A robot's forearm needs its middle piece, 100 a year: it joins two end fittings whose shoulders stand 233 mm apart and whose spigots, 69.3 mm in diameter and 25 mm long, reach into it from both ends. The fittings are 75 mm outside and should run on flush; each has two 4 mm cross holes, 12 mm from its shoulder and 60° apart, and both ends must be clocked alike. With 5 kg at the tool the arm bends the part with 38 N m, or up to 155 N m in an emergency stop, and twists it with 13 N m; wires run through the middle, and the robot works indoors.

Drawn 6061 tube of 75 x 3 mm has the outside that the fittings ask for, so little remains to be cut. Its bore is not true enough for bonding; a seat of 69.5 mm is therefore turned 25.5 mm deep at each end, which leaves a glue line of 0.1 mm all round the spigot.

The seat is the weakest section, 2.75 mm thick. There 155 N m over 10,880 mm³ gives 14 MPa, and even three times that at a pin hole is far below the alloy's yield.

Two 4 mm holes at each end take pins that hold the fitting while the glue sets and secure it afterwards. Both ends are drilled in one jig, since any error between them would twist the wrist against the elbow. The 69 mm bore leaves ample room for the wires.

The model, in CadQuery:

```python
"""Forearm tube."""

import cadquery as cq

FOREARM = 376
ELBOW_PORT = 80
SMALL_PORT = 45
FITTING_COLLAR = 9
FITTING_SPIGOT = 25
FORE_TUBE = (75, 3, FOREARM - ELBOW_PORT - SMALL_PORT - 2 * FITTING_COLLAR)
LINK_SKIM = 0.5
LINK_PIN = 4
FITTING_PIN_Z = 21
LINK_PIN_ANGLES = (150, 210)
EDGE = 0.5  # chamfer on the tube ends

d, wall, length = FORE_TUBE
seat, pin = (d + LINK_SKIM) / 2 - wall, FITTING_PIN_Z - FITTING_COLLAR

# (r, z) points of one end, from the bore to the outside
end = [
    (d / 2 - wall, FITTING_SPIGOT + 1),
    (seat, FITTING_SPIGOT + 0.5),
    (seat, EDGE),
    (seat + EDGE, 0),
    (d / 2 - EDGE, 0),
    (d / 2, EDGE),
]
tube = (
    cq.Workplane("XZ")
    .polyline(end + [(r, length - z) for r, z in end[::-1]])
    .close()
    .revolve(360, (0, 0, 0), (0, 1, 0))
)

pins = (
    cq.Workplane("YZ")
    .pushPoints([(0, pin), (0, length - pin)])
    .circle(LINK_PIN / 2)
    .extrude(d)
)
for angle in LINK_PIN_ANGLES:
    tube = tube.cut(pins.rotate((0, 0, 0), (0, 0, 1), angle))

result = tube
```
